This socket brings three phases and earth into a servo motor: 220 V class, 4.8 A, 16.9 A at peak. It sits on the housing's flat top. Datum: the centre of an 18.5 x 6.5 mm window there, x along it, y toward the shaft end. M2 threads go right through the wall at (-5, 7) and (5, -7), for M2 x 4 pan head screws with an O-ring captive under the head. Four leads, 1.4 mm over their insulation, come up through the window.

The plug is a given part. It takes 1.5 mm round pins at x -7, -3.5, 0 and 3.5. Its contact block, 13.2 x 5, is centred at x -1.75 and ends 1 mm above the socket's face. The hollow round it is 20 x 11.3, centred at y 0.65, and 4.7 deep. Its M1.6 screws are at x ±13.

It must refuse a reversed plug, hold IP67 at 105 °C, and keep an empty bay beyond x 5 for brake contacts.

Pins, leads and threads all have to be sealed and insulated at once, so PBT-GF30 is moulded round the four crimped pins and two brass M1.6 inserts.

Bare pins would have 2.0 mm of surface between them. A barrier 0.8 high between each two adds 1.6 and makes the creepage 3.6 mm; it stays 0.2 under the plug's block. A shroud, 19.5 x 9.5 with 0.85 walls, surrounds the pins, and a divider at x 5.6 leaves the empty bay.

Ribs on one side of the shroud reach y 6.05. The plug's hollow has 6.3 on that side but only 5.0 on the other, so a reversed plug cannot seat, and its block stops on the divider before it reaches the pins.

Underneath, a 1.5 mm rim locates in the window, and a bar grips the leads. The M2 holes open into the motor, so the gasket groove, 1.05 wide and 1.1 deep, runs round them as well as the window. The screws' own 2.2 mm holes lie inside that loop, and only the O-rings under the heads close them: plain screws would let water into the motor. The tool parts at the underside and needs no slide.

The part in build123d (millimetres):

```python
"""Power socket."""

from build123d import *

lead_in = 0.4
mould_draft = 0.5
window = (18.5, 6.5, 2)  # length, width, corner radius
power_l, power_w, wing_w, waist_l, power_base_h = 30.5, 21.5, 14, 19.5, 3.5
shroud_l, shroud_w, shroud_h, thin_wall = 19.5, 9.5, 4.5, 0.85
flutes, flute_pitch, waist_flute_y = 6, 2, 8.7
divider_x, outer_ribs, inner_ribs, rib_out = 5.6, (0.5, 4.2, 7.6), (-7, -3.5, 0, 2.6), 1.3
power_pins = {"W": 3.5, "U": 0, "V": -3.5, "PE": -7}
power_pin = dict(d=1.5, out=7.4, barrel_d=2, barrel_h=2.8, bore=1.1, bore_h=2.2)  # its crimp barrel lies in the plastic
barrier_h, lead_grip = 0.8, 0.8  # with these, creepage from pin to pin is 3.6 on the mating side and 3.7 underneath
power_insert_x, power_screw_at, latch_at = 13, (-5, 7), (-12.3, 4.8)
socket_sink_d, socket_sink_depth, socket_screw_hole = 4.2, 1.6, 2.2
socket_pilot_h = 1.5
power_groove = (1.05, 1.1)
screw_land = 0.8
insert_d = 2.6
phase_d = 1.4
UP = (Align.CENTER, Align.CENTER, Align.MIN)
DOWN = (Align.CENTER, Align.CENTER, Align.MAX)


def both(x, y):
    return [(x, y), (-x, -y)]


power_pin_places = [(x, 0, 0) for x in power_pins.values()]


def outline(*corners, plane=Plane.XY):
    """A face through (x, y) or (x, y, radius)."""
    if sum(a[0] * b[1] - b[0] * a[1] for a, b in zip(corners, corners[1:] + corners[:1])) < 0:
        corners = corners[::-1]
    with BuildSketch() as sketch:
        Polygon(*[c[:2] for c in corners], align=None)
        for radius in {c[2] for c in corners if c[2:]}:
            points = sketch.vertices()
            fillet([points.sort_by_distance(c[:2])[0] for c in corners if c[2:] == (radius,)], radius)
    return plane * sketch.face()


def half_section(*corners):
    """A face through (r, z), to be revolved about z."""
    return outline(*corners, plane=Plane.XZ)


def cross_outline(width, inset=0, r=1):
    """The plan of the power socket and of its plug."""
    a, b, c, d = (size / 2 - inset for size in (power_l, wing_w, waist_l, width))
    right = [(c, -d, 1.5 * r), (c + 0.6, -b, r), (a, -b, r), (a, b, r), (c + 0.6, b, r), (c, d, 1.5 * r)]
    return outline(*right, *[(-x, -y, radius) for x, y, radius in right])


def frame_outline(size, outer, inner):
    """A band round a window, from inner to outer beyond its edge."""
    length, width, r = size
    with BuildSketch() as band:
        RectangleRounded(length + 2 * outer, width + 2 * outer, r + outer)
        RectangleRounded(length + 2 * inner, width + 2 * inner, max(r + inner, 0.2), mode=Mode.SUBTRACT)
    return band.face()


def seal_outline(inner, outer):
    """A band round the window and both screws of the power socket, from inner to outer beyond their land."""
    (x, y), r = power_screw_at, socket_screw_hole / 2 + screw_land
    a, b = window[0] / 2 - r, window[1] / 2 - r + screw_land
    with BuildSketch() as band:
        for grow, mode in ((outer, Mode.ADD), (inner, Mode.SUBTRACT)):
            add(offset(outline((x, y), (-a, b), (-a, -b), (-x, -y), (a, -b), (a, b)), r + grow, mode=Mode.PRIVATE), mode=mode)
    return band.face()


def crimped_lead():
    """The room of a lead's end in its pin and in the plastic."""
    with BuildPart() as lead:
        Cylinder(power_pin["bore"] / 2, power_pin["bore_h"], align=UP)
        Cylinder(phase_d / 2, socket_pilot_h + 1, align=DOWN)
    return lead.part


def crimp_pin_profile(d, out, barrel_d, barrel_h, bore, bore_h):
    """(r, z) of a contact pin that stands on the mouth of its crimp barrel."""
    r = d / 2
    return [(0, bore_h), (bore / 2, bore_h), (bore / 2, 0), (barrel_d / 2, 0), (barrel_d / 2, barrel_h - lead_in), (r, barrel_h),
            (r, out - r), (0.8 * r, out - 0.4 * r), (0.4 * r, out), (0, out)]


def contact_pin(profile):
    with BuildPart() as pin:
        revolve(half_section(*profile), Axis.Z)
    return pin.part


def make_power_pin():
    return contact_pin(crimp_pin_profile(**power_pin))


draft, top, side = 2 * mould_draft, power_base_h + shroud_h, shroud_w / 2
pins = sorted(power_pins.values())
with BuildPart() as socket:
    extrude(cross_outline(power_w), amount=power_base_h, taper=draft)
    with Locations(GridLocations(power_l + 0.4, flute_pitch, 2, flutes).locations + GridLocations(waist_l + 1.2, 2 * waist_flute_y, 2, 2).locations):
        Cone(0.5, 0.6, power_base_h, align=UP, mode=Mode.SUBTRACT)  # grip flutes
    # shroud with a lead-in on its rim, a chamber for the four pins and an empty one for a brake's
    with BuildSketch(Plane.XY.offset(top)):
        RectangleRounded(shroud_l, shroud_w, 0.8)
    extrude(amount=-shroud_h, taper=-draft)
    chamfer(socket.edges().group_by(Axis.Z)[-1], lead_in)
    inside = shroud_l / 2 - thin_wall
    with BuildSketch(Plane.XY.offset(top)):
        for x0, x1 in ((-inside, divider_x - thin_wall / 2), (divider_x + thin_wall / 2, inside)):
            with Locations(((x0 + x1) / 2, 0)):
                RectangleRounded(x1 - x0, shroud_w - 2 * thin_wall, 0.4)
    extrude(amount=-shroud_h, taper=draft, mode=Mode.SUBTRACT)
    # key ribs: ramps outside, chamfered ones inside
    ramp = [(side - 0.5, power_base_h), (side + rib_out, power_base_h), (side + rib_out / 2, top - 2), (side - 0.5, top - 0.1)]
    key = [(0.5 - side, power_base_h), (thin_wall - side + 0.8, power_base_h), (thin_wall - side + 0.7, top - 1), (0.5 - side, top - 0.1)]
    for places, section in ((outer_ribs, ramp), (inner_ribs, key)):
        for x in places:
            rib = outline((-thin_wall / 2 - 0.05, power_base_h), (thin_wall / 2 + 0.05, power_base_h), (thin_wall / 2 - 0.03, top), (0.03 - thin_wall / 2, top), plane=Plane.XZ)
            add(Pos(x, 0) * (extrude(outline(*section, plane=Plane.YZ), amount=1, both=True, mode=Mode.PRIVATE) & extrude(rib, amount=shroud_w, both=True, mode=Mode.PRIVATE)))
    # barriers between the pins
    with Locations(*[((x0 + x1) / 2, 0, power_base_h) for x0, x1 in zip(pins, pins[1:])]):
        Box(thin_wall, shroud_w - thin_wall, barrier_h, align=UP)
    # pilot for the housing's window, the bar that seals the crimps and grips the leads, and the gasket's groove
    extrude(frame_outline(window, -0.1, -0.1 - thin_wall), amount=socket_pilot_h, dir=(0, 0, -1))
    chamfer(socket.faces().sort_by(Axis.Z)[0].outer_wire().edges(), 0.3)
    with BuildSketch():
        with Locations((sum(pins) / len(pins), 0)):
            Rectangle(pins[-1] - pins[0] + 3, window[1] - thin_wall)
    extrude(amount=-lead_grip)
    extrude(seal_outline(0, power_groove[0]), amount=power_groove[1], dir=(0, 0, 1), mode=Mode.SUBTRACT)
    with Locations(*power_pin_places):
        add([make_power_pin(), crimped_lead()], mode=Mode.SUBTRACT)
    with Locations(*both(power_insert_x, 0)):
        Hole(insert_d / 2)
    with Locations(*[(x, y, power_base_h) for x, y in both(*power_screw_at)]):
        CounterBoreHole(socket_screw_hole / 2, socket_sink_d / 2, socket_sink_depth)
    with Locations(*[(x, y, power_base_h) for x, y in both(*latch_at)]):
        Box(2.4, 1.2, 1.8, align=DOWN, mode=Mode.SUBTRACT)

result = socket.part
```
